Each rotor of a quadcopter is carried out from the hub by one straight member. Measure x outward from the hub's centre, along the member's own centreline.

- Hub plates lie above and below it, 12 mm apart, out to x = 61.5. Vertical M3 screws clamp it at x = 44 and 58.
- Nuts under the flight controller reach out to x = 35.
- A motor mount lies on top, held by vertical M3 screws at x = 133.5 and 143.5.
- Two legs grip its sides, 12 mm apart, with horizontal M3 screws at mid-height at x = 129.5 and 139.5.
- The motor's axis is at x = 165. Its screw heads, driven from below, reach in to x = 152.6.
- Load: 6 N upward at the motor.
- Mass: at most 20 g.
- Quantity: 8,000 a year, for dry use.

Plates 12 mm apart in both directions ask for a 12 mm square section. Solid aluminium would weigh 43 g, so the arm is 6063-T6 tube with a 1 mm wall, about 13 g. It is sawn, drilled in a jig and clear anodised.

The tube runs from 38 to 147.5 mm. The inner end clears the controller's nuts by 3 mm, and the outer end stops 5 mm short of the motor screws' heads.

The weakest section is at the 58 mm screw, where the holes leave a section modulus of 116 mm³. Stress there is 6 × 107/116 = 5.5 MPa, and the tube's bending lifts the motor about 0.04 mm.

Near the outer end, vertical and horizontal 3.2 mm holes alternate. The closest pairs are 4 mm apart on centres, so crossed M3 screws miss each other by about 1 mm. At 58 mm the tube's side walls stay whole. Nothing mounts on them there, and the vertical M3 screw would block a 2.5 mm cross hole halfway, so it would be drilled for no use.

The part in FreeCAD (millimetres):

```python
"""Arm. Along x, with the hub's centre at the origin."""

import FreeCAD as App
import Part
from FreeCAD import Vector

M3_HOLE = 3.2
ARM = 12
ARM_WALL = 1
ARM_CORNER = 0.5
ARM_START = 38
ARM_END = 147.5
ROOT_SCREWS = (44, 58)
SEAT_SCREWS = (133.5, 143.5)
LEG_SCREWS = (129.5, 139.5)

length = ARM_END - ARM_START
bore = ARM - 2 * ARM_WALL

arm = Part.makeBox(length, ARM, ARM, Vector(ARM_START, -ARM / 2, -ARM / 2))
arm = arm.makeFillet(ARM_CORNER, [e for e in arm.Edges if e.BoundBox.XLength > length / 2])
arm = arm.cut(Part.makeBox(length, bore, bore, Vector(ARM_START, -bore / 2, -bore / 2)))

holes = [
    Part.makeCylinder(M3_HOLE / 2, 2 * ARM, Vector(x, 0, -ARM), Vector(0, 0, 1))
    for x in ROOT_SCREWS + SEAT_SCREWS
]
holes += [
    Part.makeCylinder(M3_HOLE / 2, 2 * ARM, Vector(x, -ARM, 0), Vector(0, 1, 0))
    for x in LEG_SCREWS
]
arm = arm.cut(holes)

result = arm
Part.show(result)
```
